Both ends of a robot's hollow aluminium arm are sawn open and need closing, so 3,000 pieces a year. The section is 160 mm wide and 92 high, its corners bevelled by 3, its sides leaning in by 2 mm from 52 mm up to the top, and each end has M4 threads 71.5 mm to either side of the middle, 7 and 85 mm above the underside. At one end the arm turns about an upright axis 85 mm inside the cut, and there everything must stay within 130 mm of that axis to clear a post; people brush past the arm, but nothing else loads it.

The cap hides a sawn edge and keeps hands and dust out. At 3,000 a year, with one shape for both ends, a moulding in ABS suits it.

It follows the arm's outline and is 10 mm deep, with a 2 mm bevel round its front. Its corners then swing about √(95² + 78²) = 123 mm from the axis, inside the 130. The wall is 2.5 mm and the back is open, so the mould parts at the rim and needs no slides. The sides have draft.

Each corner has an open notch for a screw head. Under the head the plastic is solid for 3.5 mm down to the metal, so the screw clamps a block and doesn't bend a thin wall. The heads lie below the cap's front, where nothing catches on them.

The part in CadQuery (millimetres):

```python
"""End cap, lying on its open back: x runs across the arm from its middle, y up from its underside, and z outward from the cut."""

import math
import cadquery as cq

CLEAR = {3: 3.4, 4: 4.5, 5: 5.5, 6: 6.6, 8: 9}
BEAM_H = 92
BEAM_EDGE = 3
BEAM_HALF = 80
BEAM_CREASE, BEAM_LEAN = 52, 2
CAP_DEEP = 10
CAP_WALL = 2.5
CAP_SEAT = 3.5
CAP_SCREWS = [(s * 71.5, z) for z in (7, 85) for s in (-1, 1)]


def tan(angle):
    return math.tan(math.radians(angle))


def outline(corners, z=0.0):
    """A sketch at height z through corners (u, v) or (u, v, radius)."""
    area = sum(a[0] * b[1] - a[1] * b[0] for a, b in zip(corners, [*corners[1:], corners[0]]))
    points = [c[:2] for c in (corners if area > 0 else corners[::-1])]
    sketch = cq.Sketch().polygon([*points, points[0]])
    for u, v, *radius in corners:
        if any(radius):
            sketch = sketch.vertices(cq.selectors.NearestToPointSelector((u, v, 0))).fillet(radius[0]).reset()
    return sketch.moved(cq.Location((0, 0, z)))


def both_sides(half):
    """Corners of a whole outline from those on one side of the u axis."""
    return [*half, *[(u, -v, *radius) for u, v, *radius in reversed(half) if v]]


def beam_corners(inset=0.0):
    """The arm's outside, as places across it and above its underside: the part's x and y."""
    y, top, edge = BEAM_HALF - inset, BEAM_H - inset, BEAM_EDGE
    half = [(inset, y - edge), (inset + edge, y), (BEAM_CREASE, y), (top - edge, y - BEAM_LEAN), (top, y - BEAM_LEAN - edge)]
    return [(y, z) for z, y in both_sides(half)]


def end_cap_body(wall):
    """The end cap as a solid; with its wall, the room in it."""
    deep, bevel = CAP_DEEP - wall, 2 - 0.45 * wall
    sections = [
        outline([(*c, 2) for c in beam_corners(wall + inset)], z)
        for z, inset in ((0, 0), (deep - bevel, 0.3), (deep, bevel + 0.3))
    ]
    body = cq.Workplane("XY").placeSketch(*sections).loft(ruled=True)
    for y, z in CAP_SCREWS:  # a notch in each corner for the screw's head
        way_y, way_z = math.copysign(1, y), math.copysign(1, z - BEAM_H / 2)

        def notch(r):
            return [
                (y - way_y * r, z - way_z * r, r - 0.5),
                (y + way_y * 15, z - way_z * r),
                (y + way_y * 15, z + way_z * 15),
                (y - way_y * r, z + way_z * 15),
            ]

        low = outline(notch(4.6 + wall), -1 if wall else CAP_SEAT)
        high = outline(notch(5 + wall), CAP_DEEP + 1)
        body = body.cut(cq.Workplane("XY").placeSketch(low, high).loft())
    return body


def core_pins(places, d, high):
    """Moulded holes that rise from these places, with draft."""
    return cq.Workplane("XY").pushPoints(places).circle(d / 2 + high * tan(1)).extrude(high, taper=1)


def end_cap_holes():
    return core_pins(CAP_SCREWS, CLEAR[4], CAP_SEAT + 1)


result = end_cap_body(0).cut(end_cap_body(CAP_WALL)).cut(end_cap_holes())
```
